Behind a window in a robot's hollow lower arm lie the plugs that join its harnesses. The window needs a lid that a fitter can take off. Sizes in mm, from the middle of the screw pattern.

- Window: 80 wide, from 77.5 below to 69.5 above.
- Flat machined face round it, 124 wide.
- Four M5 threads on 100 × 149, 9 deep.
- Directly below, from 88.5 down, lies another plate, 12 thick; the two outer faces are to be flush.
- The joint is sealed with liquid gasket.
- The arm swings up to 190°/s in a shop with spatter and dust, so weight counts.
- Yearly need: 300.

To finish flush with its neighbour the lid must be 12 mm thick. In steel that would be 2 kg on a swinging arm; in 6061 aluminium it is 0.7 kg. It is milled from plate, which needs no tool of its own.

At 124 × 175 mm it covers the whole width of the face, overlaps the window by 10 mm or more all round, and stops 1 mm short of the plate below. That gives the liquid gasket a broad, flat land. The corners have a 10 mm radius.

The screw heads are sunk 5 mm, so nothing stands out of the face. This leaves 7 mm of metal under them, and an M5 × 16 screw then fills the 9 mm thread.

The model, in CadQuery:

```python
"""Arm hatch."""

import cadquery as cq

CLEARANCE = {3: 3.4, 4: 4.5, 5: 5.5, 6: 6.6, 8: 9, 10: 11, 12: 13.5, 16: 17.5}  # ISO 273 medium
COUNTERBORE = {3: 6.5, 4: 8, 5: 10, 6: 11, 8: 15, 10: 18, 12: 20, 16: 26}
HATCH = (124, 175, 12)
HATCH_R = 10

hatch = (
    cq.Workplane("XY")
    .box(*HATCH, centered=(True, True, False))
    .edges("|Z")
    .fillet(HATCH_R)
    .faces(">Z")
    .workplane(origin=(0, 0, HATCH[2]))
    .rect(100, 149, forConstruction=True)
    .vertices()
    .cboreHole(CLEARANCE[5], COUNTERBORE[5], 5)
)

result = hatch
```
